Four of these a year form a vertical ring that carries loudspeakers in an anechoic room and turns slowly about the vertical. Each is one quarter. Angles run from the equator (0°) to the pole (90°), about the ring's centre.

- The loudspeaker mounts need the inner face at radius 1,720 mm.
- Joints take up the first 3.5° and the last 2.5°. An end fitting, made to suit, enters each end and is cross-bolted: two M8 at 15 and 45 mm from the equator end, two M10 at 15 and 90 mm from the pole end.
- A loudspeaker of about 1 kg every 10°, from 10° to 80°, on two M6 cap screws 40 mm apart along the ring. They are driven from outside.
- Cable clips on the outside at 15°, 35°, 55° and 75°. They snap into 6 mm holes.
- Load: up to 340 N m of bending at the pole end, and some twist.

Bending with twist calls for a closed section, and flat faces suit both the mounts and the end fittings. I take 60 × 60 × 4 mm square tube in 6063-T6, which is light and rolls well.

The tube is rolled to 1,720 mm inside and spans 84°. It is drilled after rolling, in an indexed jig, so that rolling cannot pull the holes out of shape or place.

Each mounting screw has a 6.6 mm hole in the inner wall and an 11 mm hole opposite in the outer wall. The screw's 10 mm head passes the outer wall and clamps on the inner one, so the tube is not squeezed.

With both holes in the section about 13,600 mm³ is left: 340 N m gives 25 MPa. The end bolts cross the side walls at mid-height, where bending stress is lowest.

The part in FreeCAD (millimetres):

```python
"""Speaker arc."""

import FreeCAD as App
import Part
from FreeCAD import Vector

STEP = 10  # degrees from one loudspeaker to the next
RING_IN = 1720
TUBE, TUBE_WALL = 60, 4  # square tube of the vertical ring
RING_MID = RING_IN + TUBE / 2
RING_OUT = RING_IN + TUBE
EQUATOR_GAP, POLE_GAP = 3.5, 2.5  # degrees from a joint's middle to the end of an arc
UNIT_ANGLES = range(STEP, 90, STEP)
CLIP_ANGLES = (15, 35, 55, 75)
CLIP_HOLE = 6
SHANK_BOLTS, POLE_BOLTS = (15, 45), (15, 90)  # M8, and M10 at the poles, where an arc bears 340 N m
MOUNT_X, MOUNT_ACCESS = 20, 11  # two M6 screws, 40 apart
MOUNTS = ((-MOUNT_X, 0), (MOUNT_X, 0))
CLEAR = {3: 3.4, 4: 4.5, 5: 5.5, 6: 6.6, 8: 9, 10: 11, 16: 18}


def pos(x, y, z):
    return App.Placement(Vector(x, y, z), App.Rotation())


def turn(axis, angle):
    return App.Placement(Vector(0, 0, 0), App.Rotation(axis, angle))


def facing(origin, z_dir, x_dir):
    return App.Placement(origin, App.Rotation(x_dir, z_dir.cross(x_dir), z_dir, "ZXY"))


def station(angle, radius=0):
    """On a ring that lies in XY: z outward, x along the ring, y across it."""
    return turn(Vector(0, 0, 1), angle) * facing(Vector(radius, 0, 0), Vector(1, 0, 0), Vector(0, 1, 0))


def arc_ends(last_gap):
    """The two ends of an arc: z into the arc, x outward."""
    return [
        turn(Vector(0, 0, 1), angle) * facing(Vector(RING_MID, 0, 0), Vector(0, way, 0), Vector(1, 0, 0))
        for angle, way in ((EQUATOR_GAP, 1), (90 - last_gap, -1))
    ]


def mount_places(radius):
    return [station(a, radius) * pos(x, y, 0) for a in UNIT_ANGLES for x, y in MOUNTS]


def square(size):
    """A square face in XZ, centred on the tube's middle."""
    low, high, h = RING_MID - size / 2, RING_MID + size / 2, size / 2
    points = [(low, -h), (low, h), (high, h), (high, -h), (low, -h)]
    return Part.Face(Part.makePolygon([Vector(x, 0, z) for x, z in points]))


def drill(place, d, length):
    """A cylinder along z of a place, centred on it."""
    return Part.makeCylinder(d / 2, length, Vector(0, 0, -length / 2)).transformed(place.toMatrix())


loudspeakers = True

profile = square(TUBE).cut(square(TUBE - 2 * TUBE_WALL)).Faces[0]
profile = profile.rotated(Vector(0, 0, 0), Vector(0, 0, 1), EQUATOR_GAP)
arc = profile.revolve(Vector(0, 0, 0), Vector(0, 0, 1), 90 - EQUATOR_GAP - POLE_GAP)

holes = []
for end, size, bolts in zip(arc_ends(POLE_GAP), (8, 10), (SHANK_BOLTS, POLE_BOLTS)):
    for z in bolts:
        holes.append(drill(end * pos(0, 0, z) * turn(Vector(1, 0, 0), 90), CLEAR[size], 2 * TUBE))
for a in CLIP_ANGLES:
    holes.append(drill(station(a, RING_OUT), CLIP_HOLE, 4 * TUBE_WALL))
if loudspeakers:
    for radius, d in ((RING_IN, CLEAR[6]), (RING_OUT, MOUNT_ACCESS)):  # the screws' heads pass the outer wall
        for place in mount_places(radius):
            holes.append(drill(place, d, 4 * TUBE_WALL))

result = arc.cut(holes)
Part.show(result)
```
